The rotor of a small outrunner motor needs a top that joins its shaft, its magnet ring and the propeller. It spins at 28,000 rpm. All heights are above the motor's mounting face.

- Shaft: 5.03 mm seat, pressed in from below, with a 6.5 mm collar whose top is at 14.4 mm.
- Propeller: 13 mm hub, clamped down at 19.8 mm by a nut.
- Steel ring: 25 mm bore, 27.6 mm outside, top edge at 13.2 mm.
- Fourteen magnets, 4.1 mm wide, bonded inside the ring from 5 to 12 mm. They need even spacing and a stop for height.
- Fixed windings reach 13.5 mm high, out to a radius of about 10 mm, and need cooling air.

It passes 0.14 N m and 13 N of lift. Number a year: 6,000.

At 28,000 rpm the bore, ring seat and propeller face must run true together, so I turn the cap from 7075 aluminium and mill the openings afterwards.

The 5 mm bore is H7, a press on the shaft. The collar bears on the roof at 14.4 mm, so the nut's pull squeezes the 12 mm hub between collar and propeller and doesn't load the press fit. The roof also clears the windings by 0.9 mm.

A 25.04 mm spigot presses into the steel ring. Below it hangs a comb 1 mm deep with fourteen notches of 4.2 mm. Each notch spaces one magnet, and its end at 12 mm sets the height. That replaces a separate bonding jig.

Three windows between 3.6 mm spokes let air through to the copper. They stop at the 23.2 mm recess, so they don't cut the comb. Each spoke also has a small slot.

The part in build123d (millimetres):

```python
"""Bell cap."""

from build123d import *

WINDOW_R = 1.1
STATOR_HIGH = 7
STATOR_Z = 5
POLES = 14
BELL_D = 27.6
RING_BORE = 25
RING_TOP = 13.2
CAP_Z, CAP_ROOF, CAP_RIM, CAP_NECK, CAP_TOP = STATOR_Z + STATOR_HIGH, 14.4, 15.7, 17.6, 19.8
COMB_D, COMB_HIGH, MAGNET_NOTCH = RING_BORE - 0.2, 1, 4.2  # teeth under the cap's spigot space the magnets
SPIGOT_D, CAP_RECESS, CAP_HUB, CAP_BORE = RING_BORE + 0.04, 23.2, 12, 5
SPOKES, SPOKE, CAP_WINDOW, SPOKE_SLOT, SPOKE_SLOT_AT = 3, 3.6, (6.2, CAP_RECESS / 2), (3.8, 1.6), 8.2
LEAD_IN = 0.3


def turned(profile):
    """The half section (radius, height) of a round piece."""
    return Plane.XZ * Face(Wire.make_polygon(profile))


def windows(radii, spoke, count, turn, corner):
    """The openings between straight spokes."""
    with BuildSketch() as sketch:
        Circle(radii[1])
        Circle(radii[0], mode=Mode.SUBTRACT)
        with PolarLocations(0, count, turn):
            Rectangle(2 * radii[1], spoke, align=(Align.MIN, Align.CENTER), mode=Mode.SUBTRACT)
        fillet(sketch.vertices(), corner)
    return sketch.sketch


def cap_windows():
    return windows(CAP_WINDOW, SPOKE, SPOKES, 0, WINDOW_R + 0.5)


bore, spigot, rim, hub = CAP_BORE / 2, SPIGOT_D / 2, BELL_D / 2, CAP_HUB / 2
comb, tips = COMB_D / 2, CAP_Z - COMB_HIGH
outside = [(comb - 0.2, tips), (comb, tips + 0.2), (comb, CAP_Z), (spigot, CAP_Z + LEAD_IN), (spigot, RING_TOP), (rim, RING_TOP), (rim, CAP_RIM - LEAD_IN), (rim - LEAD_IN, CAP_RIM), (CAP_WINDOW[1], CAP_RIM), (hub, CAP_NECK), (hub, CAP_TOP)]
inside = [(bore, CAP_TOP), (bore, CAP_ROOF), (CAP_RECESS / 2, CAP_ROOF), (CAP_RECESS / 2, tips)]
with BuildPart() as cap:
    revolve(turned(outside + inside), Axis.Z)
    extrude(cap_windows(), CAP_TOP, mode=Mode.SUBTRACT)
    with BuildSketch():
        with PolarLocations(CAP_RECESS / 2, POLES):
            Rectangle(BELL_D - CAP_RECESS, MAGNET_NOTCH)
    extrude(amount=CAP_Z, mode=Mode.SUBTRACT)
    with BuildSketch():
        with PolarLocations(SPOKE_SLOT_AT, SPOKES):
            SlotOverall(*SPOKE_SLOT)
    extrude(amount=CAP_TOP, mode=Mode.SUBTRACT)

result = cap.part
```
